A tracked slope mower carries each track unit below its main frame. This part is the upright between the two; four per machine, 1,200 a year.

- Datum: the underside of a frame rail, 30 mm wide, on its centre line.
- A short arm, 50 mm wide along travel and 30 mm high, leads outward to the track unit. Its axis is 270 mm below the datum and it starts 15 mm outboard of the centre line.
- On a 45 degree side slope the track brings in up to 1,350 N upward, 115 mm outboard, and 1,350 N inboard at ground level, 424 mm below the datum.
- The track's edge runs 30 mm outboard of the centre line. Along travel, the moving mower deck comes within 30 mm of the arm's axis.
- Mud, wet grass and stones reach it.

The two loads partly cancel. The bending moment at the rail is 1,350 × (424 − 115) = 417 Nm, across the mower.

I use S235 rectangular tube, 30 × 50 × 3 mm, sawn square and welded at both joints. Its 30 mm side matches the rail, so the walls line up. Its 50 mm side lies along travel and matches the arm. That leaves 5 mm to the passing deck and 15 mm to the track.

In its weaker direction the section modulus is about 3,900 mm³, so the stress is 417,000 / 3,900 = 107 MPa. S235 yields at 235 MPa, which leaves room for shocks.

The length is 285 mm: 270 mm to the arm's axis plus half its height. The tube then ends flush with the arm's underside, and only its 3 mm foot plate hangs lower, which leaves little to catch on stumps. Plain square ends need no notching or drilling.

An open foot would let mud and wet grass pack into the tube's 24 × 44 mm bore and rust it from inside, where paint hardly reaches. So a 3 mm S235 plate, 26 × 46 mm, is welded all round over the foot. It laps each wall by 1 mm and leaves 2 mm of it for the weld. The weld to the rail runs all round too, and closes the top.

The part in OpenSCAD (millimetres):

```openscad
// Post. It is drawn lying down: x = 0 is the tube's foot, with the foot plate below it, and x runs up to the rail's underside; y lies across the mower, z along travel.

$fn = 96;
eps = 0.01;

PANEL_T = 2;
// frame tube
TUBE_W = 30;
TUBE_H = 50;
TUBE_WALL = 3;
FENDER_Z = 476;
RAIL_TOP = FENDER_Z - PANEL_T;
POST_FOOT = 139;
FOOT_PLATE = [3, 26, 46];  // thickness, width, length; welded all round, it keeps mud and wet grass out of the bore

POST_L = RAIL_TOP - TUBE_H - POST_FOOT;

// A rectangular bar along x, with its long edges rounded.
module bar(x0, x1, w, h, r) {
    translate([x0, 0, 0])
        rotate([90, 0, 90])
            linear_extrude(x1 - x0)
                offset(r) offset(delta = -r)
                    square([w, h], center = true);
}

module post() {
    difference() {
        union() {
            bar(0, POST_L, TUBE_W, TUBE_H, 1.5 * TUBE_WALL);
            // the plate runs eps into the tube's wall
            translate([-FOOT_PLATE[0], -FOOT_PLATE[1] / 2, -FOOT_PLATE[2] / 2])
                cube(FOOT_PLATE + [eps, 0, 0]);
        }
        // the bore stops at the foot plate
        bar(0, POST_L + eps, TUBE_W - 2 * TUBE_WALL, TUBE_H - 2 * TUBE_WALL, 0.5 * TUBE_WALL);
    }
}

post();
```
